A drone's 10.8 kg battery is lowered between two rails, and a guide on each rail has to lead it in, carry it and give its spring latch something to hook under. Yearly need: 6,000.

Take the datum on the rail's inner face, x along the rail, y up, z toward the battery. The face is 70 mm high (y = ±35) and has M4 threads at x = ±17.5, y = ±24. The battery's rib is 17.2 mm thick, centred on x = 0, with its face at z = 3.4. Above it a shoulder 32 mm wide must come to rest at y = 47; it starts at z = 6.4. The latch is 10 mm wide. Its upper edge snaps out at y = -34.4 and reaches back to z = 1.2.

The battery's case is at z = 25. A beam stands at x = -37 and bolt nuts at x = 26; on the other rail they change sides. Each guide takes 160 N up or down, in rain and dust.

The battery slides in and out every flight, so I want a plastic part that needs no grease: PA6-GF30, injection moulded, parted at its flat back.

A 3 mm plate lies on the rail, 0.4 mm behind the battery's rib. Two ribs stand on it, 18 mm apart, which gives the battery's rib 0.4 mm on each side. Their inner faces slope back by 1.5 mm over the top 8 mm as a lead-in. They stand 20 mm out from the rail, short of the case.

Toward the rail the plate leads the battery in. A battery that comes down more than 0.4 mm nearer to one rail would land on a square top edge, so the plate's face slopes back as well, by 1.5 mm over its top 8 mm. The slope runs across the whole plate, because the mouth between the ribs widens toward the top. That leaves 1.5 mm of plate at the edge and catches a battery that is up to 1.9 mm off.

The shoulder rests on the ribs' tops at y = 47. About 35 mm² bear, so 160 N is 5 MPa. The plate ends at y = -34, and the latch hooks 1.8 mm under that edge.

The four screw holes lie outside the ribs, where a driver reaches them straight. The plate is 44 mm wide and clears the beam and the nuts.

The part in CadQuery (millimetres):

```python
"""Battery guide. Lies on the rail's inner face: x along the rail, y up, z inboard."""

import cadquery as cq

GUIDE_W = 44
GUIDE_TOP = 48
GUIDE_FOOT = -34
GUIDE_WALL = 3
GUIDE_GAP = 18
GUIDE_RIB = 20
GUIDE_SCREW = (17.5, 24)

plate = (
    cq.Workplane("XY", origin=(0, (GUIDE_TOP + GUIDE_FOOT) / 2, 0))
    .placeSketch(cq.Sketch().rect(GUIDE_W, GUIDE_TOP - GUIDE_FOOT).vertices().fillet(4))
    .extrude(GUIDE_WALL, taper=1)
)
# the plate's lead-in
lead_in = (
    cq.Workplane("YZ")
    .polyline([(GUIDE_TOP - 24, GUIDE_WALL + 3), (GUIDE_TOP + 8, GUIDE_WALL - 3), (GUIDE_TOP + 8, GUIDE_WALL + 3)])
    .close()
    .extrude(GUIDE_W, both=True)
)

root = GUIDE_WALL - 1.5  # the ribs reach down to the slope's deepest point
rib = (
    cq.Workplane("XY", origin=(0, 0, root))
    .polyline([
        (GUIDE_GAP / 2, GUIDE_FOOT + 2),
        (GUIDE_GAP / 2 + GUIDE_WALL, GUIDE_FOOT + 2),
        (GUIDE_GAP / 2 + GUIDE_WALL, GUIDE_TOP - 1),
        (GUIDE_GAP / 2 + 1.5, GUIDE_TOP - 1),
        (GUIDE_GAP / 2, GUIDE_TOP - 9),
    ])
    .close()
    .extrude(GUIDE_RIB - root, taper=0.6)
)

screws = (
    cq.Workplane("XY")
    .rarray(2 * GUIDE_SCREW[0], 2 * GUIDE_SCREW[1], 2, 2)
    .circle(4.5 / 2)
    .extrude(GUIDE_WALL)
)

result = plate.cut(lead_in).union(rib).union(rib.mirror("YZ")).cut(screws)
```
